Along each side of the cart's roof hangs a fabric sheet that shades the rider's arms. It needs a light frame that swings between level and hanging straight down.

The datum is the hinge line; outboard is positive. The two hinges are 1,818 mm apart. Each is an M8 bolt in a 12.7 mm sleeve that is welded through the frame and takes the bolt's clamping force. A fixed 12.7 mm round peg beside each hinge is the stop for both end positions; its centre is 15.9 mm inboard of the hinge line and 15.9 mm below it. The sheet's hem wraps round the frame's straight outer side, and its inner corners are screwed down from above with M5 screws, 40 mm outboard.

Shade at least 180 mm, but stay within 224 mm, where the rear wheels end. Wind can load the sheet with 60 N. 120 a year.

The sheet needs a smooth edge on three sides, so the frame is one U of round tube, 19.05 mm in diameter with a 2.2 mm wall, in S355. It is bent twice at a 120 mm radius, which gives the sheet a soft corner to lie on, then drilled, and powder coated once the sleeves are welded in.

The back of the U is 209 mm from the hinge line. Its outside is at 218.5 mm, just within the rear wheels. Each leg runs on 20 mm past the hinge. With the frame level, that tail stops on the peg; hanging down, the leg itself meets the same peg, because the peg stands one tube radius plus its own radius off both lines.

At each hinge a 12.7 mm hole goes through the leg for the sleeve, since a bolt tightened on the bare tube would flatten it. A 7 mm hole in the top of each leg takes an M5 rivet nut for the sheet.

Spread along the back, 60 N bends it with 13.6 N m, about 31 MPa.

CAD program (CadQuery, mm):

```python
"""Side hoop. The origin is the middle of its back; x runs inboard, with the hinge line at x = 209, and z is up."""

import cadquery as cq

WING_TUBE_W, WING_TUBE_WALL = 19.05, 2.2
EYE_W = 12.7
RIVET_NUT = {5: (7, 11), 8: (11, 16)}
WING_ENDS = (600, 2418)
WING_REACH = 209
WING_R = 120
WING_TAIL = 20


def bent_hoop(w, wall, span, leg, radius):
    """A U of round tube: its back lies along y through the origin and its legs point along x."""
    path = (
        cq.Workplane("XY")
        .moveTo(leg, -span / 2)
        .lineTo(radius, -span / 2)
        .tangentArcPoint((0, -span / 2 + radius), relative=False)
        .lineTo(0, span / 2 - radius)
        .tangentArcPoint((radius, span / 2), relative=False)
        .lineTo(leg, span / 2)
    )
    return (
        cq.Workplane("ZY", origin=(leg, -span / 2, 0))
        .circle(w / 2)
        .circle(w / 2 - wall)
        .sweep(path)
    )


WING_SPAN = WING_ENDS[1] - WING_ENDS[0]
WING_SCREWS = [(40, side * WING_SPAN / 2) for side in (-1, 1)]  # hold the sheet's inner corners

hoop = bent_hoop(WING_TUBE_W, WING_TUBE_WALL, WING_SPAN, WING_REACH + WING_TAIL, WING_R)

eyes = (
    cq.Workplane("XZ", origin=(WING_REACH, 0, 0))
    .circle(EYE_W / 2)
    .extrude(WING_SPAN, both=True)
)
rivet_holes = (
    cq.Workplane("XY", origin=(0, 0, WING_TUBE_W / 2))
    .pushPoints([(WING_REACH - x, y) for x, y in WING_SCREWS])
    .circle(RIVET_NUT[5][0] / 2)
    .extrude(-2 * WING_TUBE_WALL)
)

result = hoop.cut(eyes).cut(rivet_holes)
```
